A robot's welded pedestal stands on three flat steel skids, 20 mm thick and 336 or 140 mm wide, whose ends run out 147 mm beyond its two upright side plates; this brace ties each skid end to the side plate, and we need 9,000 a year. It stands in the square corner between the skid's top and the plate's outer face, on a free strip 30 mm wide, and the plate rises at least 400 mm above the skid there. Floor anchors and levelling screws 97 mm out from the plate load one skid end with up to 10 kN, upward or downward, each time the arm starts or stops, and any give at the foot is magnified at the end of a 2 m arm.

Stiffness decides this part. The load's moment at the side plate is 10 kN × 97 mm = 970 N·m, which the wider skid could bear alone, but it would flex.

A plate on edge, 20 mm thick and 200 mm high, has a second moment of 13.3 million mm⁴ against 0.22 million for that skid, about 60 times as much. Its own bending stress is only 7 MPa, so plain S235 will do.

The outline is laser-cut and deburred, with no bending or machining. The foot is 142 mm long, which leaves a 5 mm land at the skid's end for the weld to turn round. The top is 20 mm wide and the outer end 45 mm high. The slope between them saves plate where the moment fades, and still leaves about 100 mm of height beside the anchors.

The part in CadQuery (millimetres):

```python
"""Gusset."""

import cadquery as cq

PLATE = 20
CHEEK_Y = 228
SKID_LENGTH = 750
GUSSET_HEIGHT, GUSSET_TOE, GUSSET_TOP, GUSSET_LAND = 200, 45, 20, 5

reach = SKID_LENGTH / 2 - CHEEK_Y - GUSSET_LAND

result = (
    cq.Workplane("XY")
    .polyline([(0, 0), (reach, 0), (reach, GUSSET_TOE), (GUSSET_TOP, GUSSET_HEIGHT), (0, GUSSET_HEIGHT)])
    .close()
    .extrude(PLATE)
)
```
